- Datum: fan axis; z = 0 at the free edges of the blades, z positive toward the air inlet; mm.
- This front disc closes the blades of a small acetal impeller, and leads the air into them.
- Impeller: 54 across, nine blades, 1.0 thick at the free edge. Each follows an arc through radius 13.2 at 0°, 17.8 at 17° and 22.4 at 31°, counted clockwise as seen from the air inlet.
- The disc turns with the impeller at 14,000 rpm and must sit true to it without a jig.
- Fan housing: floor from z = 1.9 to 3.9, with a round inlet 27.0 across. Nothing may touch it.
- Little air should leak back from the chamber to the inlet.
- Clean air with fine dust; 60,000 a year.

It has to become one piece with an acetal impeller, so it is moulded in acetal too and welded to the blades.

The disc is 54 mm across, like the impeller, and 1.4 mm thick. Nine grooves, 1.1 mm wide and 0.3 mm deep, follow the blades' arcs. The blade edges drop into them and centre the disc for welding; 1.1 mm of wall remains below.

The eye is 23 mm across, inside the blades' inner ends. Round it a lip 25.8 mm across reaches 0.8 mm into the housing's inlet. The ring gap is 0.6 mm, about 50 mm² against 415 mm² of eye. That limits the leak and still leaves room for a slightly bent shaft. The disc itself runs 0.8 mm above the floor.

All faces open along the axis, so a plain two-part mould makes it.

The model, in CadQuery:

```python
"""Impeller shroud. Here z = 0 is the disc's face toward the blades, whose free edges lie at z = -0.3; the air inlet is toward -z."""

import math
import cadquery as cq

IMPELLER_D = 54
BLADES = 9
BLADE_T = 1.3
BLADE = [(13.2, 0), (17.8, 17), (22.4, 31)]  # radius and angle: swept back
EYE_D, SHROUD_T, WELD_GROOVE = 23, 1.4, 0.3


def polar(radius, angle):
    return radius * math.cos(math.radians(angle)), radius * math.sin(math.radians(angle))


def blade_plan(thickness):
    """One blade's outline: an arc of even thickness with round ends."""
    arc = cq.Edge.makeThreePointArc(*[cq.Vector(*polar(*at)) for at in BLADE])
    start, middle, end = [arc.positionAt(t) for t in (0, 0.5, 1)]
    along = [arc.tangentAt(t) * (thickness / 2) for t in (0, 0.5, 1)]
    across = [cq.Vector(-v.y, v.x, 0) for v in along]
    first = start + across[0]
    return (
        cq.Workplane("XY")
        .moveTo(first.x, first.y)
        .threePointArc(middle + across[1], end + across[2])
        .threePointArc(end + along[2], end - across[2])
        .threePointArc(middle - across[1], start - across[0])
        .threePointArc(start - along[0], first)
        .close()
    )


shroud = cq.Workplane("XY").circle(IMPELLER_D / 2).circle(EYE_D / 2).extrude(-SHROUD_T)

# lip that runs in the housing's eye
lip = cq.Workplane("XY").circle(EYE_D / 2 + SHROUD_T).circle(EYE_D / 2).extrude(-3)
shroud = shroud.union(lip)

# they locate the blades for welding
groove = blade_plan(BLADE_T - 0.2).extrude(-WELD_GROOVE)
for i in range(BLADES):
    shroud = shroud.cut(groove.rotate((0, 0, 0), (0, 0, 1), i * 360 / BLADES))

result = shroud
```
